Offcuts from an ironworker's shears leave through the rear one of its two frame plates, specified here. Positions (x, z) in mm from the machine's middle and the floor, seen from the front; y to the rear of the centre plane.
- Inner face y 35.
- Pins, with this plate's half of each load: 100 at (-535, 1425) and (-565, 1685), about 500 kN each; slide pivot 120 at (-173, 817), 385 kN; cylinder 80 at (620, 1680), 272 kN.
- Flat shear: a chute 488 wide, centred on x 222; its underside falls rearward at 35° from y -31, z 766.
- Section shear: opening 66 x 166 at (327, 1183). Its offcuts move with the slide, 8.1° clockwise about the pivot.
- Angle shear: fixed edges 160 long run left and up from the corner (60, 1103). Its blade ends 10 to the right of the upright edge and 3 below the level one, and pushes the offcuts ahead of it.
- Slide pads, 57 across, at (184, 1365), (-171, 953), (556, 841) take the blades' thrust and come out rearward.
- Punch axis x -800; throat 360 deep at z 980.
- 300 a year.

This plate has to let steel out and still carry half of every pin load. I flame cut it from 50 mm S355. The worst pin then bears with about 500 kN / (100 x 50) = 100 N/mm². Pin holes are bored in the welded, stress relieved frame, so that they stay in line.

The flat shear's window has its sill at z 685, where the chute's underside reaches the outer face: 766 - 116 x tan 35°. It is 550 mm wide with 30 mm corners, which leaves 490 mm of straight sill for the 488 mm chute.

During a cut the middle of the section opening moves about 47 mm right and 74 mm down. That window therefore extends mainly to the right and downward.

Each pad sits behind an M60 x 2 thread through the full thickness. The hole is wider than the 57 mm pad, so the pad comes out with its plug while the slide stays in.

The model, in CadQuery:

```python
"""Rear plate."""

import math
import cadquery as cq

SIDES = (-1, 1)  # left and right
METRIC = {4: (0.7, 4.5, 7, 3, 8), 5: (0.8, 5.5, 8.5, 4, 10), 6: (1, 6.6, 10, 5, 11), 8: (1.25, 9, 13, 6, 15), 10: (1.5, 11, 16, 8, 18),
          12: (1.75, 13.5, 18, 10, 20), 16: (2, 17.5, 24, 14, 26), 20: (2.5, 22, 30, 17, 33)}
DECK_Z = 610
DECK_T = 15
UNDER_DECK = DECK_Z - DECK_T
GAP_Y, PLATE_T, FRAME_TOP = 35, 50, 1772  # gap and plate thickness
FACE_Y = GAP_Y + PLATE_T
FRAME_X, THROAT_X, NOSE_X, HEAD_X = (-907, 916), -440, 670, -645
THROAT_Z, THROAT_R, HEAD_Z = (900, 1237), (150, 90), 1325
PUNCH_BED_Z = (791, 836)
KEEL_X = (-860, 860)
KEEL_Z = 420
SHEAR_KEEL_Z = 550
NOTCH_KEEL_Z = 530
REAR_SILL_Z = 685
HAND_HOLE_X, REAR_HAND_HOLE_X, HAND_HOLE_Z = (110, 400), (-250, 20), (1545, 1690)
NOTCH_BED_Z = (675, 715)
NOSE_R = 60  # the nose sweeps into the notcher's jaw inside a notch of the bed; the bed's welds end 30 short of this radius, and leave its ears free
SPACER, SPACER_PITCH = (330, 1740), 70  # screwed in when the slide's sling has passed
SPACER_SCREWS = [(SPACER[0] + s * SPACER_PITCH / 2, SPACER[1]) for s in SIDES]
WINDOW_R = 30
PIVOT = (-173, 817)
PIVOT_D = 120
CAP_TAIL_SCREWS = [(s * 22, -92) for s in SIDES]
PADS = [(184, 1365), (-171, 953), (570, 841)]
REAR_PADS = [*PADS[:2], (556, 841)]  # these take the blades' thrust; each sits in the cup of a threaded plug, and comes out with it
PLUG_THREAD = 60
FLAT_X = 222
FLAT_L = 490
OUTLET_Z = (REAR_SILL_Z, 870)
FLAT_WINDOW_ENDS = (25, WINDOW_R)  # they reach so far beyond the blade
ANGLE_CORNER = (60, 1103)
ANGLE_INSERT_L = 160
SECTION = (327, 1183)
NOTCH_W = 80
NOTCH_CHUTE, NOTCH_CHUTE_SLOPE, NOTCH_CHUTE_T = (690, 769), 35, 6  # its upper edge; it runs through the bed and between the side plates to the bin
SLUG_WAY_Y = NOTCH_W / 2 + 3
FINGER_SCREWS, FINGER_Z, FINGER_TAIL_X = [(624, 854), (654, 854)], (834, 874), 608
FINGER_SUNK = 22
TONGUE_PINS = [(-535, 1425), (-565, 1685)]
TONGUE_PIN_D = 100
TONGUE_SCREW = (-450, 1560)
TOP_PIN = (620, 1680)
SHEAR_PIN_D = 80
PUNCH_HOOD_SCREWS = [(-484, 1484), (-484, 1348)]
SHEAR_HOOD_SCREWS = [(479 + 40.5 * k, 1427 - 138 * k) for k in range(4)]
HOOD_TABS = [(-327, 1488), (194, 1488)]
TOP_SCREW_Y, TOP_SCREW_X = 55, {"punch": (-625, -490), "middle": (-420, 100, 400), "shear": (470, 670)}
RISER_X, RISER_CLAMP_Z = (-360, -330, -300, -270), (900, 1350)
SHEAR_PIPE_Z = (1590, 1560)
PIPE_CLAMP_X = 60
GAUGE_BAR = (FLAT_X, 960)
GAUGE_THREAD = 24


def seen(at, corners, turn=0):
    """An outline (x, z, corner radius) of a piece placed at (x, z) and turned anticlockwise, in the machine's x and z."""
    c, s = math.cos(math.radians(turn)), math.sin(math.radians(turn))
    return [(at[0] + x * c - z * s, at[1] + x * s + z * c, *radius) for x, z, *radius in corners]


TAIL_SCREWS = seen(PIVOT, CAP_TAIL_SCREWS)
PIPE_CLAMPS = [*(((RISER_X[k] + RISER_X[k + 1]) / 2, z) for k in (0, 2) for z in RISER_CLAMP_Z),
               (PIPE_CLAMP_X, sum(SHEAR_PIPE_Z) / 2)]


def oblong(u0, u1, v0, v1, radius=0):
    return [(u0, v0, radius), (u1, v0, radius), (u1, v1, radius), (u0, v1, radius)]


def outline(corners):
    """A sketch from corners (u, v) or (u, v, radius)."""
    sketch = cq.Sketch().polygon([c[:2] for c in [*corners, corners[0]]])
    for u, v, *radius in corners:
        if radius and radius[0]:
            sketch = sketch.reset().vertices(cq.selectors.NearestToPointSelector((u, v, 0))).fillet(radius[0])
    return sketch.reset()


def along_y(corners, y0, y1):
    """Extrudes an outline in x and z."""
    return cq.Workplane("XZ", origin=(0, y0, 0)).placeSketch(outline(corners)).extrude(y0 - y1)


def drill(points, diameter, depth):
    """Holes at (x, z), from the outer face inward."""
    return cq.Workplane("XZ", origin=(0, FACE_Y, 0)).pushPoints(points).circle(diameter / 2).extrude(depth)


KEEL = [(KEEL_X[0], DECK_Z), (KEEL_X[0], UNDER_DECK - 15), (-600, KEEL_Z, 150), (-380, KEEL_Z, 150), (-230, 520, 200), (-60, SHEAR_KEEL_Z, 200),
        (470, SHEAR_KEEL_Z, 200), (560, NOTCH_KEEL_Z, 150), (770, NOTCH_KEEL_Z, 150), (KEEL_X[1], UNDER_DECK - 15), (KEEL_X[1], DECK_Z)]
THROAT_SLOPE = math.tan(math.radians(30))
JAW_ROOT_X = THROAT_X - THROAT_Z[0] + PUNCH_BED_Z[0]  # the throat sweeps into the jaw at 45 degrees, inside a notch of the bed
THROAT = [(THROAT_X, THROAT_Z[1], THROAT_R[1]), (THROAT_X, THROAT_Z[0], THROAT_R[0]), (JAW_ROOT_X, PUNCH_BED_Z[0], THROAT_R[0])]
THROAT_BROW = (THROAT_X - (HEAD_Z - THROAT_Z[1]) / THROAT_SLOPE, HEAD_Z)
SIDE_PLATE = [(FRAME_X[0], DECK_Z), *KEEL, (FRAME_X[1], DECK_Z), (FRAME_X[1], NOTCH_BED_Z[0]), (NOSE_X, NOTCH_BED_Z[0], NOSE_R), (NOSE_X, 930),
              (490, 1580, 72), (715, 1616, 40), (715, FRAME_TOP, 30),  # ear for the shear cylinder
              (HEAD_X, FRAME_TOP), (HEAD_X, HEAD_Z), THROAT_BROW, *THROAT, (FRAME_X[0], PUNCH_BED_Z[0])]
FINGER_SEAT = oblong(FINGER_TAIL_X - 7, NOSE_X + 20, FINGER_Z[0] - 0.1, FINGER_Z[1] + 0.1, 6.5)
SLUG_WAY = seen(NOTCH_CHUTE, oblong(130, 310, -NOTCH_CHUTE_T, 75, 11), -NOTCH_CHUTE_SLOPE)  # widens the gap between the side plates for the notcher's slugs
HAND_HOLE = oblong(*HAND_HOLE_X, *HAND_HOLE_Z, 70)
REAR_FLAT_X = [FLAT_X + s * (FLAT_L / 2 + FLAT_WINDOW_ENDS[1]) for s in SIDES]
REAR_WINDOWS = [oblong(*REAR_FLAT_X, *OUTLET_Z, WINDOW_R),  # offcuts move with the slide
                seen(ANGLE_CORNER, oblong(-ANGLE_INSERT_L, 60, -45, ANGLE_INSERT_L, 30)), seen(SECTION, oblong(-72, 115, -175, 102, 70)),
                HAND_HOLE, oblong(*REAR_HAND_HOLE_X, *HAND_HOLE_Z, 70)]

plate = along_y(SIDE_PLATE, GAP_Y, FACE_Y)
for window in REAR_WINDOWS:
    plate = plate.cut(along_y(window, GAP_Y, FACE_Y))

top_screws = (
    cq.Workplane("XY", origin=(0, 0, FRAME_TOP))
    .pushPoints([(x, TOP_SCREW_Y) for row in TOP_SCREW_X.values() for x in row])
    .circle(6 / 2)
    .extrude(-16)
)

plate = (
    plate
    .cut(drill([PIVOT], PIVOT_D, PLATE_T))
    .cut(drill([TOP_PIN], SHEAR_PIN_D, PLATE_T))
    .cut(drill(TONGUE_PINS, TONGUE_PIN_D, PLATE_T))
    .cut(drill([TONGUE_SCREW], 16, PLATE_T))
    .cut(drill(SPACER_SCREWS, METRIC[12][1], PLATE_T))
    .cut(along_y(SLUG_WAY, GAP_Y, SLUG_WAY_Y))
    .cut(along_y(FINGER_SEAT, FACE_Y - FINGER_SUNK, FACE_Y))
    .cut(drill(FINGER_SCREWS, 12, PLATE_T))
    .cut(drill(PUNCH_HOOD_SCREWS + SHEAR_HOOD_SCREWS + HOOD_TABS[1:], 6, 16))
    .cut(top_screws)
    .cut(drill(REAR_PADS, PLUG_THREAD, PLATE_T))
    .cut(drill(PIPE_CLAMPS, 8, 22))
    .cut(drill([GAUGE_BAR], GAUGE_THREAD, PLATE_T))
    .cut(drill(TAIL_SCREWS, 10, 25))
)

result = plate
```
